Four screw terminals stand in a row on a transformer's nylon flange, and this part holds and insulates them. From the coil's axis and the flange's rim, the screws are at x 33.5, y ±8 and ±24; the bearing face is at z 1; the core's side is at x 12.75. Ribs up to z 7 fill x 15.6 to 25.4 and y ±4.6 to ±26.6. The flange has 2.75 mm holes at (23, ±29) and (34, ±28.2), reachable from below. Each terminal has a flat pad, a 4.5 mm collar 1 mm deep, a 7 x 1 mm leg centred 4.6 mm behind the screw and a 3.6 mm tag folded down 4.6 mm ahead of it. The leg's tail is clinched under the block, 5.5 mm below the pad; the tag takes a winding's lead, wrapped round it and soldered while it still stands straight out, clear of the nylon. Screw tips reach 6.9 mm below the pad. Each screw sees a 100 N push and 0.8 N·m. A finger guard clips over the ends at x 24. Yearly need: 100,000.

Live parts and torque call for flame-retardant glass-filled nylon. The block is cored from below with 1.8 mm walls, so an open-and-shut mould makes it without slides, and the hollows fit over the flange's ribs.

The terminals' ledge is at z 9.7, which keeps the screw tips 1.8 mm above the flange. Under each screw a 7.8 x 9 mm pillar stands on the flange and takes the push. Its pocket clears the screw and drains into the front channel where the tag lies.

A round seat for the collar and a slot for the leg stop the terminal from turning. At 4.6 mm the leg pushes with 0.8 / 0.0046 = 174 N, so a boss deepens the slot to 5.5 mm.

Two studs at each end pass through the flange and are staked into 5 mm heads. A ramp on each end, standing out 1.3 mm, catches the guard. The back is at x 13.5, 0.75 mm clear of the core.

The part in build123d (millimetres):

```python
"""Terminal block, as staked on the flange; staked = False gives it as moulded, with straight studs."""

from math import radians, tan
from build123d import *

DRAFT, SHUT_OFF = 0.5, 3
SLOPE = tan(radians(DRAFT))
UPPER_THICK = 1.5
DECK_THICK = 1
GROOVE = 5
BLOCK_BACK, BLOCK_FRONT, BLOCK_LENGTH = 13.5, 38.8, 67
BLOCK_GAP, LEDGE, BLOCK_TOP = 1.2, 9.7, 11.9
BACK_ROUND, BACK_CORNER, BACK_STEP, FRONT_ROUND = 5, 7, 0.4, 2.5
CHANNEL, CHANNEL_DEPTH = 4.6, 1.6  # at its foot
RAMP_X, RAMP_WIDTH, RAMP_HEIGHT, RAMP_OUT, RAMP_LAND = 24, 5.6, 5.8, 1.3, 0.4
WALL, WEB_LENGTH, WEB_THICK = 1.8, 14, 3
PILLAR, POCKET, LEG_BOSS, SEAT_PLAY = (7.8, 9), (6.4, 5.4), (4.8, 10), 0.1
STUDS, STUD, STUD_HOLE, STUD_TIP, STAKE, STAKE_HEIGHT = [(23, 29), (34, 28.2)], 2.5, 2.75, 0.6, 5, 1
TERMINAL_X, TERMINAL_PITCH, TERMINALS = 33.5, 16, 4
BRASS, PAD, PAD_WIDTH, BEND_RADIUS = 1, 6.6, 7, 0.8
LEG_DROP = 5.5
ARM_X = PAD / 2 + BEND_RADIUS + BRASS
STEP_X = TERMINAL_X - ARM_X
THREAD = 3.5
COLLAR_ACROSS = THREAD + BRASS
STATIONS = [(i - (TERMINALS - 1) / 2) * TERMINAL_PITCH for i in range(TERMINALS)]
HANGING = (Align.CENTER, Align.CENTER, Align.MAX)


def post(size, x, y, foot, top, angle=DRAFT):
    """An upright bar that widens from its foot by the angle."""
    with BuildPart(mode=Mode.PRIVATE) as bar:
        with Locations((x, y, (foot + top) / 2)):
            Box(*size, top - foot)
        draft(bar.faces().sort_by(Axis.Z)[1:-1], Plane.XY.offset(foot), -angle)
    return bar.part


def channel(y):
    """The room for a tag in the block's front."""
    return post((2 * CHANNEL_DEPTH, CHANNEL), BLOCK_FRONT, y, DECK_THICK, LEDGE, SHUT_OFF)


staked = True

end, depth = BLOCK_LENGTH / 2, BLOCK_FRONT - BLOCK_BACK
skirt = Plane.XY.offset(BLOCK_GAP)

def half(inset):
    """One half of the block, from the groove to the end; inset by the wall it is the hollow."""
    back, step, front = BLOCK_BACK + inset, RAMP_X - RAMP_WIDTH / 2 + inset, BLOCK_FRONT - inset
    near, far = GROOVE / 2 + inset, end - inset
    with BuildPart(mode=Mode.PRIVATE) as body:
        # Behind the ramp the end steps in and rounds off toward the core
        with BuildSketch(skirt) as plan:
            Polygon((back, near), (front, near), (front, far), (step, far), (step, far - BACK_STEP), (back, far - BACK_STEP), align=None)
            fillet(plan.vertices().group_by(Axis.X)[-1].sort_by(Axis.Y)[-1], FRONT_ROUND - inset)
            fillet(plan.vertices().group_by(Axis.X)[0].sort_by(Axis.Y)[-1], BACK_CORNER - inset)
        extrude(amount=BLOCK_TOP)
        draft(body.faces().sort_by(Axis.Z)[1:-1], skirt, DRAFT)
        with BuildSketch(Plane.XZ) as section:
            with Locations((back, 0)):
                Rectangle(STEP_X - inset - back, BLOCK_TOP - inset, align=Align.MIN)
                Rectangle(2 * depth, LEDGE - inset, align=Align.MIN)
            fillet(section.vertices().group_by(Axis.Y)[-1].sort_by(Axis.X)[0], BACK_ROUND - inset)
        extrude(amount=-BLOCK_LENGTH, mode=Mode.INTERSECT)
    return body.part

stations = [y for y in STATIONS if y > 0]
with BuildPart() as block:
    add(half(0))
    add(half(WALL), mode=Mode.SUBTRACT)  # cored from below
    # Web across the groove
    with Locations((BLOCK_BACK + WALL, 0, BLOCK_GAP)):
        Box(WEB_LENGTH, (GROOVE + WALL) / 2, WEB_THICK, align=Align.MIN)
    for y in stations:
        # A pillar under each screw stands on the flange
        add(post(PILLAR, TERMINAL_X, y, DECK_THICK, LEDGE - WALL))
        add(post(LEG_BOSS, STEP_X + (BRASS + WALL) / 4, y, LEDGE - LEG_DROP, LEDGE - WALL))
        # Its pocket clears the screw and the lead's wraps, and drains into the channel
        add(post(POCKET, BLOCK_FRONT - CHANNEL_DEPTH - POCKET[0] / 2, y, DECK_THICK, LEDGE - WALL, -SHUT_OFF), mode=Mode.SUBTRACT)
        add(channel(y), mode=Mode.SUBTRACT)
    # A seat for the collar and a slot for the leg key each terminal against the driver's torque
    with Locations([(TERMINAL_X, y, LEDGE) for y in stations]):
        Cylinder((COLLAR_ACROSS + SEAT_PLAY) / 2, WALL, align=HANGING, mode=Mode.SUBTRACT)
    side, foot = STEP_X + BRASS + SEAT_PLAY, LEDGE - LEG_DROP
    with BuildSketch(*[Plane.XZ.offset(-y) for y in stations]):
        Polygon((STEP_X, LEDGE), (STEP_X, foot + BEND_RADIUS), (STEP_X - BEND_RADIUS, foot), (side, foot),
                (side, LEDGE - BEND_RADIUS), (side + BEND_RADIUS, LEDGE), align=None)
    extrude(amount=PAD_WIDTH / 2 + SEAT_PLAY, both=True, mode=Mode.SUBTRACT)
    # Ramp over which a finger cover clips
    with BuildSketch(Plane.YZ.offset(RAMP_X)):
        root, catch = end - WALL / 2, BLOCK_TOP - RAMP_HEIGHT
        Polygon((root, catch), (end + RAMP_OUT, catch), (end + RAMP_LAND, BLOCK_TOP), (root, BLOCK_TOP), align=None)
    extrude(amount=RAMP_WIDTH / 2, both=True)
    # Two studs at each end, on ribs of the end wall: a straight 7 mm horn passes the lower flange and the coil to stake them
    for x, y in STUDS:
        near, far = y - STUD_HOLE / 2, end - WALL / 2
        add(post((STUD_HOLE + SEAT_PLAY, far - near + SEAT_PLAY), x, (near + far) / 2, DECK_THICK, (BLOCK_TOP if x < STEP_X else LEDGE) - WALL))
        grip = DECK_THICK + UPPER_THICK - y * SLOPE
        with Locations((x, y, DECK_THICK)):
            if staked:  # swollen to fill its hole
                Cylinder(STUD_HOLE / 2, grip, align=HANGING)
                with Locations((0, 0, -grip)):
                    Cylinder(STAKE / 2, STAKE_HEIGHT, align=HANGING)
            else:
                Cylinder(STUD / 2, (grip * STUD_HOLE ** 2 + STAKE_HEIGHT * STAKE ** 2) / STUD ** 2, align=HANGING)
        chamfer(block.edges(Select.LAST).sort_by(Axis.Z)[0], STUD_TIP)
    mirror(about=Plane.XZ)

result = block.part
```
